- Outer skin of a stacker's control cabinet: underside, operator's face and top. 300 a year, indoors.
- Datum: x to the rear, y from the centre line, z from the floor, in mm.
- Envelope: x = 410 to 646, z = 1,265 to 1,655. Separate ends start at y = ±400 and slope inward over 30 more; a separate back closes x = 410. The ends' upper rear corner has a 50 radius.
- An electronics plate, 490 x 266, must pass through the operator's face. A hinged door of 546 x 314, centred at z = 1,437, covers the opening; its gasket stays within 12 of its edge.
- Below: M6 feet at x = 445 and 595, y = ±380; two 10 mm cables and two 6 mm ones.
- Above: an arch of about 20 kg on M6 screws at x = 447 and 576, y = ±245; its cables come down through its legs at x = 515, y = ±223. A beacon is fixed in the arch's base at x = 535, y = 0; its nut, 27 across flats, reaches down through the cabinet's top. Two antennas stand on the top itself.
- Five 22 mm panel devices beside the door.

Three faces in one folded sheet put no seam where the operator looks. I bend 2 mm DC01 into a C that is open at the back and both ends, so those close it later as separate pieces. The upper rear bend has the ends' 50 mm radius; the lower one is tight. The underside runs on past y = ±400 to close the sloping ends from below. Its outer corners lie at x = 614, so that its slanted edges stand about 1 mm off the ends' 2 mm sheet. With the corners at x = 612 the gap would reach 2.3 mm, too wide to weld cleanly.

The door opening is 510 x 278 mm. It passes the electronics plate with 10 mm at each side and 6 mm above and below, and leaves at least 6 mm of sheet inside the gasket.

Two millimetres is too thin for threads, so feet, arch and hinges get holes for clinch nuts. Panel devices and antennas have 22.5 mm holes, and the cable entries in the underside are sized for grommets. All are laser-cut in the flat, before bending. The 28 mm holes under the arch's legs have no grommets, so the arch's cables need a protective sleeve there.

The model, in build123d:

```python
"""Cabinet shell."""

import math
from build123d import *

SIDES = (-1, 1)
UP = (0, 0, 1)
DOWN = (0, 0, -1)
REAR = (1, 0, 0)
CLINCH = {4: (5.4, 7.9, 2), 5: (6.4, 8.7, 2), 6: (8.7, 11, 4)}  # shank, body, height
PANEL_HOLE = 22.5
CAB_X, CAB_Z, CAB_Y, CAB_R, CAB_BEVEL, SHEET = (410, 646), (1265, 1655), 400, 50, 30, 2
CAB_END = CAB_Y + CAB_BEVEL
CAB_SCREWS = [(x, s * 380) for s in SIDES for x in (445, 595)]
CAB_INLET = (545, 325)
DATA_INLETS = [(505, s * 325) for s in SIDES]
DOOR_Y, DOOR_Z, DOOR_LAP = 273, (1280, 1594), 18
DOOR_HINGES = (1362, 1512)
BUTTON_Y, BUTTON_Z, START_KEY_AT, STOP_AT = -335, (1354, 1436, 1518), (333, 1493), (333, 1387)
ANTENNA_AT, BEACON_X = (505, 346), 535
ARCH_LEG = 42
ARCH_Y = 244
BASE_SCREWS = [(x, s * 245) for s in SIDES for x in (447, 576)]
LEG_WAY = (515, ARCH_Y - ARCH_LEG / 2)
PLATE_HOLE = 22
INLET_HOLE = 32


def level(z):
    return Plane.XY.offset(z)


def across(x):
    return Plane.YZ.offset(x)


def side(y):
    """Sketch plane of X and Z; it looks toward -Y."""
    return Plane.XZ.offset(-y)


def winding(corners):
    return math.copysign(1, sum(a[0] * b[1] - a[1] * b[0] for a, b in zip(corners, corners[1:] + corners[:1])))


def outline(corners):
    """A sketch through corners (u, v) or (u, v, radius)."""
    with BuildSketch() as sketch:
        Polygon(*[c[:2] for c in corners[:: int(winding(corners))]], align=None)
        for u, v, radius in (c for c in corners if len(c) > 2 and c[2]):
            fillet(sketch.vertices().sort_by_distance((u, v))[0], radius)
    return sketch.sketch


def panel(u0, v0, u1, v1, radius=0):
    return outline([(u0, v0, radius), (u1, v0, radius), (u1, v1, radius), (u0, v1, radius)])


def both_ways(half):
    """The corners of one half, then their images about v = 0."""
    return half + [(c[0], -c[1], *c[2:]) for c in reversed(half)]


def shifted(a, b, c, by):
    """Corner b of the path a, b, c, moved to the left; its radius follows."""
    p, q = ((Vector(*n[:2]) - Vector(*m[:2])).normalized() for m, n in ((a or b, b if a else c), (b if c else a, c or b)))
    at = Vector(*b[:2]) + Vector(-p.Y - q.Y, p.X + q.X) * (by / (1 + p.dot(q)))
    return (at.X, at.Y, *[radius - by * math.copysign(1, p.cross(q).Z) for radius in b[2:]])


def folded(path, thickness, radius=None):
    """The section of bent sheet that lies left of the path; corners without a radius of their own get this inner one."""
    left = [shifted(a, b, c, thickness) for a, b, c in zip([None] + path, path, path[1:] + [None])]
    path = list(path)
    for i in range(1, len(path) - 1):
        if len(path[i]) == 2:
            radii = (radius + thickness, radius) if winding(path[i - 1 : i + 2]) > 0 else (radius, radius + thickness)
            path[i], left[i] = (*path[i], radii[0]), (*left[i], radii[1])
    return outline(path + left[::-1])


def at_z(points, z):
    return [(x, y, z) for x, y in points]


def at_x(points, x):
    return [(x, y, z) for y, z in points]


def aim(points, way):
    """A place at each point, with its Z axis along the way."""
    return [Plane(point, z_dir=way).location for point in points]


def holes(points, way, diameter, depth):
    """Holes into the face that looks along the way."""
    with Locations(*aim(points, way)):
        Cylinder(diameter / 2, depth, align=(Align.CENTER, Align.CENTER, Align.MAX), mode=Mode.SUBTRACT)


HINGE_Y = DOOR_Y + 2
DOOR_LEAF_SCREWS, FIXED_LEAF_SCREWS = ([(HINGE_Y + s * 14, z + v) for z in DOOR_HINGES for v in (-14, 14)] for s in SIDES)

with BuildPart() as part:
    (x0, x1), (z0, z1) = CAB_X, CAB_Z
    extrude(side(0) * folded([(x0 + SHEET, z0), (x1, z0), (x1, z1, CAB_R), (x0, z1)], SHEET, SHEET), CAB_Y, both=True)
    reach = CAB_END - SHEET - 0.3
    extrude(level(z0) * outline(both_ways([(x0 + SHEET, reach), (x1 - CAB_BEVEL - 2, reach), (x1 - 6, CAB_Y + 2), (x1 - 6, CAB_Y - 1)])), SHEET)
    extrude(across(x1) * panel(DOOR_LAP - DOOR_Y, DOOR_Z[0] + DOOR_LAP, DOOR_Y - DOOR_LAP, DOOR_Z[1] - DOOR_LAP, 8), -SHEET, mode=Mode.SUBTRACT)
    holes(at_x([(BUTTON_Y, z) for z in BUTTON_Z] + [START_KEY_AT, STOP_AT], x1), REAR, PANEL_HOLE, SHEET)
    holes(at_x(FIXED_LEAF_SCREWS, x1), REAR, CLINCH[4][0], SHEET)
    holes(at_z(CAB_SCREWS, z0), DOWN, CLINCH[6][0], SHEET)
    holes([(CAB_INLET[0], s * CAB_INLET[1], z0) for s in SIDES], DOWN, INLET_HOLE, SHEET)
    holes(at_z(DATA_INLETS, z0), DOWN, PLATE_HOLE, SHEET)
    holes(at_z(BASE_SCREWS, z1), UP, CLINCH[6][0], SHEET)
    holes([(ANTENNA_AT[0], s * ANTENNA_AT[1], z1) for s in SIDES], UP, PANEL_HOLE, SHEET)
    holes([(LEG_WAY[0], s * LEG_WAY[1], z1) for s in SIDES], UP, 28, SHEET)
    holes([(BEACON_X, 0, z1)], UP, 36, SHEET)

result = part.part
```
